Cooks lean on the front edge of a commercial range with up to 400 N, anywhere along it, and this part is that edge: it finishes level with the cooking surface, 940 mm above the floor, over a body 914 mm wide. Distances count forward from the chassis front: two upright end caps, 912 mm apart over their outsides, stand from 1 to 57 mm with their tops at 939 mm, and beside each a welded rib, 862 mm apart between centres, reaches from 1 to 121 mm and down to 907 mm. Grates and griddle begin 10 mm behind the chassis front on supports 888 mm high, the knobs below reach 100 mm forward, and a service cover 903 mm high must draw out forwards underneath; it meets grease and daily washing, and 2,000 are made a year.

A 400 N lean halfway between the ribs gives 400 × 862 ÷ 4 = 86 N·m, so the ledge has to work as a beam. It is one sheet of 430 stainless, 1 mm thick, laser cut and folded, which also stands up to washing.

The folds give the depth. A rear leg drops 50 mm, to 2 mm above the supports, and closes the gap in front of the grates. A front lip drops 35 mm and turns back 14 mm, which stiffens it and keeps the raw edge away from hands. This section has about 1,200 mm³, so the stress is about 72 MPa; its twist under a load at the very front is still to be tested.

The top runs from 8 mm behind the chassis front to 122 mm before it, so it overhangs the knobs by 22 mm. The lip ends at 905 mm, and the service cover passes below with 2 mm to spare. Exposed edges are dressed after welding.

The model, in OpenSCAD:

```openscad
// Ledge. The origin lies at mid-width on the chassis front, level with the
// cooking surface, 940 mm above the floor; forward is -Y, up is +Z.

$fn = 96;

HALF = 457;
TOP_Z = 888;
COOK_Z = 940;
THIN = 1;
LEDGE_Y = -122;
LEDGE_DROP = 35;
LEDGE_REAR = 8;

// Bends: inside radius THIN, outside radius 2 * THIN
BEND_IN = THIN;
BEND_OUT = 2 * THIN;

// Centres of the three bends, as [y, z]
lip_bend = [LEDGE_Y + BEND_OUT, -LEDGE_DROP + BEND_OUT];
front_bend = [LEDGE_Y + BEND_OUT, -BEND_OUT];
rear_bend = [LEDGE_REAR - BEND_OUT, -BEND_OUT];

// Points of a quarter arc or any other, from angle a0 to angle a1
function arc(centre, r, a0, a1, steps = $fn / 4) = [
    for (i = [0 : steps])
        let (a = a0 + (a1 - a0) * i / steps)
            centre + r * [cos(a), sin(a)]
];

module profile() {
    polygon(concat(
        [[LEDGE_REAR, TOP_Z + 2 - COOK_Z]],
        arc(rear_bend, BEND_OUT, 0, 90),
        arc(front_bend, BEND_OUT, 90, 180),
        arc(lip_bend, BEND_OUT, 180, 270),
        [
            [LEDGE_Y + 14, -LEDGE_DROP],
            [LEDGE_Y + 14, -LEDGE_DROP + THIN]
        ],
        arc(lip_bend, BEND_IN, 270, 180),
        arc(front_bend, BEND_IN, 180, 90),
        arc(rear_bend, BEND_IN, 90, 0),
        [[LEDGE_REAR - THIN, TOP_Z + 2 - COOK_Z]]
    ));
}

module ledge() {
    rotate([90, 0, 90])
        linear_extrude(height = 2 * HALF, center = true)
            profile();
}

ledge();
```
